- The standing part of a flat drone motor whose outer ring turns. It holds the stator and the shaft's bearings. Heights are from its mounting face.
- Mount: a 4 mm plate below, with four M4 × 12 countersunk screws on a 38 mm circle.
- Bearings: two of 12 × 21 × 5 mm with a 10 mm spacer between their outer rings. They stand between 0 and 20 mm. A turning collar, 14.5 mm across, continues above them.
- Stator: bore 56 mm, from 7 to 17 mm high. Its coils and their links come down to 4 mm, from 32 mm radius outward.
- On one side a lead block, 10.5 mm wide, comes down to 0.3 mm at 32 to 36 mm radius. Three leads, each 3.4 mm thick, run side by side from it straight outward, between 0.1 and 3.5 mm high.
- Turning parts: a ring 89 mm across, from 4.5 mm up, and a hub whose underside is at 23 mm.
- Load: the shaft pulls upward with 72 N; the stator twists with 2.4 N m.
- Outdoors. 360 a year.

Stator and bearings must share one axis, which makes this a turned piece, in 6061, with the openings milled afterwards.

A tower 27 mm across stands in the middle, 21.5 mm high, 1.5 mm under the turning hub. The bearings go up a 21.03 mm bore until they meet a lip with a 19 mm hole. The shaft's 72 N pulls them against that lip, so the adhesive only has to keep the outer rings from creeping.

The stator is bonded on a 55.9 mm seat and stands on a shoulder at 7 mm. On that radius 2.4 N m is only 86 N. The web between seat and tower is 9 mm thick, because the M4 screws reach 8 mm into it. Four slots between the screws lighten it.

The outer flange is 88 mm across and 2.5 mm thick. That leaves 1.5 mm under the coils' links and 2 mm under the turning ring. A notch 13 mm wide lets the lead block down through it. It is open to the rim, because the leads are thicker than the 2 mm under the turning ring.

The model, in FreeCAD:

```python
"""Motor base."""

import math

import FreeCAD as App
import Part
from FreeCAD import Vector

BASE_D = 88
BASE_T = 2.5
STATOR_BORE = 56
STATOR_Z = 7
STACK = 10
STATOR_STEP, TOWER_D, TOWER_H, WEB_H, MOTOR_PCD, NOTCH_W = 59, 27, 21.5, 9, 38, 13
BEARING, BEARING_TOP, LIP_D = (12, 21, 5), 20, 19  # 6801
SEAT_GLUE = 0.03


def half_section(points):
    """The section of a round piece, from (diameter, z) corners."""
    corners = [Vector(d / 2, 0, z) for d, z in points]
    return Part.Face(Part.makePolygon(corners + corners[:1]))


BASE_OUTSIDE = [(STATOR_BORE - 1.1, STATOR_Z + STACK), (STATOR_BORE - 0.1, STATOR_Z + STACK - 0.5), (STATOR_BORE - 0.1, STATOR_Z), (STATOR_STEP, STATOR_Z), (STATOR_STEP, BASE_T), (BASE_D, BASE_T)]
BASE_TOWER = [(TOWER_D - 1, TOWER_H), (TOWER_D, TOWER_H - 0.5)]
BASE_BORE = [(BEARING[1] + 0.8, 0), (BEARING[1] + SEAT_GLUE, 0.4), (BEARING[1] + SEAT_GLUE, BEARING_TOP), (LIP_D, BEARING_TOP)]
BASE_ROOM, NOTCH_R = STATOR_BORE - 4, STATOR_STEP / 2 + 0.5


def base_window():
    r, w, a = (TOWER_D + BASE_ROOM) / 4, 10 / 2, math.radians(12)
    c, s = math.cos(a), math.sin(a)
    outer_low, outer_high = Vector((r + w) * c, -(r + w) * s, 0), Vector((r + w) * c, (r + w) * s, 0)
    inner_low, inner_high = Vector((r - w) * c, -(r - w) * s, 0), Vector((r - w) * c, (r - w) * s, 0)
    end_low, end_high = Vector(r * c - w * s, -r * s - w * c, 0), Vector(r * c - w * s, r * s + w * c, 0)
    wire = Part.Wire([
        Part.Arc(outer_low, Vector(r + w, 0, 0), outer_high).toShape(),
        Part.Arc(outer_high, end_high, inner_high).toShape(),
        Part.Arc(inner_high, Vector(r - w, 0, 0), inner_low).toShape(),
        Part.Arc(inner_low, end_low, outer_low).toShape(),
    ])
    return Part.Face(wire).extrude(Vector(0, 0, WEB_H))


def base_notch():
    box = Part.makeBox(20, NOTCH_W, WEB_H, Vector(NOTCH_R, -NOTCH_W / 2, 0))
    upright = [e for e in box.Edges if e.BoundBox.ZLength > WEB_H / 2]
    return box.makeFillet(3.5, upright)


window, notch = base_window(), base_notch()
section = half_section([*BASE_TOWER, (TOWER_D, WEB_H), (BASE_ROOM, WEB_H), (BASE_ROOM, STATOR_Z + STACK), *BASE_OUTSIDE, (BASE_D, 0), *BASE_BORE, (LIP_D, TOWER_H)])
piece = section.revolve(Vector(0, 0, 0), Vector(0, 0, 1), 360)

cuts = [notch]
for i in range(4):
    cuts.append(window.rotated(Vector(0, 0, 0), Vector(0, 0, 1), 90 * i))
    angle = math.radians(45 + 90 * i)
    place = Vector(MOTOR_PCD / 2 * math.cos(angle), MOTOR_PCD / 2 * math.sin(angle), -1)
    cuts.append(Part.makeCylinder(2, TOWER_H + 2, place))

result = piece.cut(cuts)
Part.show(result)
```
